An idler gear in a robot wrist meshes with two others, and its pin must be nudged sideways at the bench until both meshes run with equal play. The pin is already eccentric and does half of that; this part does the rest, between the pin and the plate that holds it.

The plate is 6 mm of aluminium with a 12 mm hole, chamfered 0.5 mm at the top. The pin's shank is 7.98 mm and comes through from below, where a 20 mm collar on it bears on the plate's underside. An M8 thin nut, 13 mm across flats, goes on top and must lock everything by pulling collar and plate together.

We need 0.3 mm of shift in any direction from the hole's centre. The part must be held still while the nut is tightened. Gear forces push sideways with up to 1.4 kN, reversing, in oil. They act on the pin's free lower end, 9.75 mm below the plate. 1,500 a year.

Turning a bush with an off-centre bore moves the pin without steps. The 8 mm bore lies 0.3 mm off the axis of the 11.98 mm shank, which gives the shift asked for and still leaves 1.7 mm of wall at the thinnest place. So thin a wall under reversing load calls for steel; I turn the bush from tempered 42CrMo4 bar, ream the offset bore and mill the flats.

The shank is 5.8 mm long in the 6 mm plate. The missing 0.2 mm matters: the pin's collar then bears on the plate and not on the bush, so the nut clamps flange, plate and collar hard together. Chamfers of 0.5 mm on the shank's foot and the hole's mouth leave 4.8 mm of contact. Pressure on the hole is about 1,400 / (12 × 4.8) = 24 MPa on average, which aluminium carries.

The overhanging gear also tips the pin. The hole pushes back at the middle of its contact, 3.1 mm above the plate's underside, so the moment is 1,400 × (9.75 + 3.1) = 18,000 N mm. The clamped faces must take that, not the short hole. For a 20 mm collar round a 12 mm hole the lever is (10² + 6²) / (4 × 10) = 3.4 mm, so the nut must pull with more than 18,000 / 3.4 = 5.3 kN, or the collar lifts at one edge. Tightened to 12 N m it pulls with about 12 / (0.2 × 0.008) = 7,500 N. Friction varies, but even a quarter less leaves 5,600 N, which is enough.

The flange is 20 mm across and 1.5 mm thick, with two flats 17 mm apart. They stand out past the 13 mm nut, so a thin spanner holds the setting while the nut is tightened.

The part in build123d (millimetres):

```python
"""Eccentric bush, on the axis of the plate's hole. The plate lies from z = 60 to z = 66, and the nut goes on at the top."""

import math
from build123d import *

EDGE = 0.5  # lead-in on turned edges and bores
SLIP = 0.02
THROW = 0.3
GEAR_FACE = 60
END_PLAY = 0.2
CARRIER_TOP = 66
BUSH_TOP, BUSH_FLATS, IDLER_NUT = 67.5, 17, (8, 13, 4)  # nut: thread, across flats, height
ECCENTRIC_BUSH = (GEAR_FACE + END_PLAY, (12 - SLIP, CARRIER_TOP), (20, BUSH_TOP, 0.2))
UP = (Align.CENTER, Align.CENTER, Align.MIN)


def polygon(corners, plane=Plane.XZ):
    """A polygon through (u, v) or (u, v, corner radius)."""
    with BuildSketch(plane) as sketch:
        with BuildLine():
            Polyline(*[corner[:2] for corner in corners], close=True)
        make_face()
        for u, v, *radius in corners:
            if radius:
                fillet(sketch.vertices().sort_by_distance((u, v, 0))[0], radius[0])
    return sketch.sketch


def contour(steps, way=1):
    """Points (radius, level) along a stepped shaft (way 1) or bore (way -1), with a lead-in on each standing edge."""
    level, *steps = steps
    radii = [None] + [step[0] / 2 for step in steps] + [None]
    points = []
    for k, (d, end, *own) in enumerate(steps):
        rises = [1 if other is None else way * (d / 2 - other) for other in (radii[k], radii[k + 2])]
        low, high = [min(*own, EDGE, rise / 2, (end - level) / 2) if rise > 0.2 else 0 for rise in rises]
        points += [(d / 2 - way * low, level), (d / 2, level + low), (d / 2, end - high), (d / 2 - way * high, end)]
        level = end
    return [p for p, q in zip(points, points[1:] + [(0, math.inf)]) if math.dist(p, q) > 1e-6]


def half_section(outside, inside=None):
    """The closed half section of a turned piece. A bore that stops short of the far end is blind, with a square floor."""
    skin = outside if isinstance(outside, list) else contour(outside)
    if inside is None:
        return skin + [(0, skin[-1][1]), (0, skin[0][1])]
    bore = contour(inside, -1)
    if bore[-1][1] < skin[-1][1]:
        bore[-2:] = [(inside[-1][0] / 2, bore[-1][1]), (0, bore[-1][1]), (0, skin[-1][1])]
    return skin + bore[::-1]


def turned(outside, inside=None):
    return polygon(half_section(outside, inside))


with BuildPart() as bush:
    revolve(turned(ECCENTRIC_BUSH), Axis.Z)
    Box(2 * BUSH_FLATS, BUSH_FLATS, BUSH_TOP, align=UP, mode=Mode.INTERSECT)
    with Locations((THROW, 0)):
        Hole(IDLER_NUT[0] / 2, BUSH_TOP)

result = bush.part
```
